- Job: the rotating housing of an open differential in a small rover's axle. It carries torque from a ring gear to four planet gears.
- Datum: the point where the gear axes cross; z runs along the wheel axis.
- Ring gear: bore 24.04 mm, back face at z = 11, four M2 threads on a 15 mm radius.
- Cover: spigot 19.46 mm, from z = 8.1 to 13, held by the same screws.
- Planets: on hardened 3 mm pins that cross at z = 0; their backs are 9.3 mm from the centre.
- Side gear: back at z = -8. Its 6 mm shaft leaves toward -z past a 6 x 1.5 O-ring; a 2 mm cross pin at z = -7 goes in from outside.
- Bearing: 12 x 21 x 5, from z = -18.5 to -23.5, with a 0.2 mm shim inboard.
- Room: a bevel pinion ends 12.9 mm from the axis at z = 0.
- Load: 10.8 N m peak, in grease.
- Two a year.

Everything here is round about one axis, and only two are needed, so I turn it from 6061-T6 bar. The journal side is cut first; the cup is then bored in soft jaws.

The body is 24 mm across. That seats the ring gear and leaves 0.9 mm to the pinion. A 19.5 mm bore clears the planets' backs and takes the cover's spigot, which leaves a 2.25 mm wall. The four pin ends share the torque: 10,800 / (4 x 10.9) = 248 N each, or 37 MPa on 3 x 2.25 mm of wall. Aluminium carries that easily.

A 36 mm flange, 2 mm thick, lies between ring gear and cover, so four screws clamp all three. The pin holes are reamed to 2.98 mm, in line, to grip the pins. One radial M3 hole at z = -6.8 admits the shaft's cross pin and the grease, and is plugged afterwards. The O-ring sits in an 8.5 mm recess, 2 mm deep.

CAD program (CadQuery, mm):

```python
"""Differential case."""

import cadquery as cq

TIGHT = 0.02  # of a hardened pin in its reamed hole
DIFF_D, DIFF_ROOM, DIFF_WALL, DIFF_FLANGE, DIFF_SCREW_R = 24, 19.5, 8.1, 36, 15
RING_BACK = 11
CUP_END = 13
DIFF_BEARING = 18.5
DIFF_END = 23.5
DIFF_SHOULDER, DIFF_JOURNAL, DIFF_FLOOR, SEAL_D, SEAL_DEPTH, DIFF_SHIM = 14.5, 12, 12, 8.5, 2, 0.2
OUTPUT_D = 6
PLUG_Z = -6.8
PLUG_L = 3


def journal(way):
    """Corners of a differential's bearing journal, from its shoulder round to the seal's seat."""
    r, bore = DIFF_JOURNAL / 2, OUTPUT_D / 2 + 0.025
    return [
        (radius, way * z)
        for radius, z in [
            (DIFF_SHOULDER / 2, DIFF_BEARING - DIFF_SHIM),
            (r, DIFF_BEARING - DIFF_SHIM),
            (r, DIFF_END - 0.4),
            (r - 0.4, DIFF_END),
            (bore, DIFF_END),
            (bore, DIFF_WALL + SEAL_DEPTH),
            (SEAL_D / 2, DIFF_WALL + SEAL_DEPTH),
            (SEAL_D / 2, DIFF_WALL),
        ]
    ]


case = (
    cq.Workplane("XZ")
    .polyline([
        (DIFF_ROOM / 2, -DIFF_WALL),
        (DIFF_ROOM / 2, CUP_END - 0.4),
        (DIFF_ROOM / 2 + 0.4, CUP_END),
        (DIFF_FLANGE / 2, CUP_END),
        (DIFF_FLANGE / 2, RING_BACK),
        (DIFF_D / 2, RING_BACK),
        (DIFF_D / 2, 0.5 - DIFF_FLOOR),
        (DIFF_D / 2 - 0.5, -DIFF_FLOOR),
        (DIFF_SHOULDER / 2, -DIFF_FLOOR),
        *journal(-1),
    ])
    .close()
    .revolve(360, (0, 0, 0), (0, 1, 0))
)
case = (
    case.copyWorkplane(cq.Workplane("XY", origin=(0, 0, CUP_END)))
    .polarArray(DIFF_SCREW_R, 45, 360, 4)
    .hole(2.2, CUP_END - RING_BACK)
)
for plane in ("YZ", "XZ"):
    case = case.cut(cq.Workplane(plane).circle((3 - TIGHT) / 2).extrude(50, both=True))

# for the output's pin and the grease, and plugged afterwards
case = case.cut(
    cq.Workplane("YZ", origin=(DIFF_D / 2, 0, PLUG_Z)).circle(3 / 2).extrude(-(PLUG_L + 0.25))
)

result = case
```
